Between a plastic fluid reservoir and the aluminium cylinder below it, this part makes the joint tight against glycol brake fluid, with no pressure but the fluid's own head. Taking the cylinder's top face, 25.5 mm across, as zero, the hole is 20 mm across and 12.5 mm deep with a 0.5 mm chamfer, and the reservoir's 14 mm stem reaches 10 mm down it. The reservoir's flat foot, 30 mm across, is held 1.5 mm above the face by other means, and two small ports in the hole's floor must stay open. It works from -40 to 100 °C, peaking at 120 °C; the yearly number is 50,000.

The reservoir is held elsewhere, so this joint only has to seal. A sleeve of EPDM, squeezed between stem and hole, does that and takes up moulding tolerances.

The gap is 3 mm all round. I mould the wall 3.6 mm thick, 0.3 mm over on each side, which squeezes it by 17%. That lies within the 10 to 30% that suits a rubber seal.

A flange 24 mm across lies on the cylinder's face. It is 1.8 mm thick in a 1.5 mm gap, so it is squeezed too and makes a second seal under the foot. It also stops the sleeve from being pushed down the hole.

The sleeve is moulded to end 9 mm down. Rubber keeps its volume, so once squeezed it reaches about 10.4 mm, which still leaves about 2 mm above the floor for the ports. Its lower end tapers over 2 mm to start in the hole, and the top of the bore is rounded to guide the stem. Compression moulding parts it at the sleeve's end and under the flange.

The model, in OpenSCAD:

```openscad
// Grommet.

$fn = 96;

WELL_D = 20;
GROMMET_D = 24;
GROMMET_T = 1.5;
GROMMET_L = 9;
SQUEEZE = 0.3;
STEM_D = 14;

out = WELL_D / 2 + SQUEEZE;
bore = STEM_D / 2 - SQUEEZE;
top = GROMMET_T + SQUEEZE;

rim_r = 0.5;   // fillet on the outer top edge
bore_r = 1;    // fillet on the top edge of the bore

// Quarter circle about c, counterclockwise from angle a
function quarter_arc(c, r, a, n = 24) =
    [for (i = [0 : n]) c + r * [cos(a + 90 * i / n), sin(a + 90 * i / n)]];

module profile() {
    polygon(concat(
        [
            [bore, -GROMMET_L],
            [out - 1, -GROMMET_L],
            [out, 2 - GROMMET_L],
            [out, 0],
            [GROMMET_D / 2, 0]
        ],
        quarter_arc([GROMMET_D / 2 - rim_r, top - rim_r], rim_r, 0),
        quarter_arc([bore + bore_r, top - bore_r], bore_r, 90)
    ));
}

rotate_extrude() profile();
```
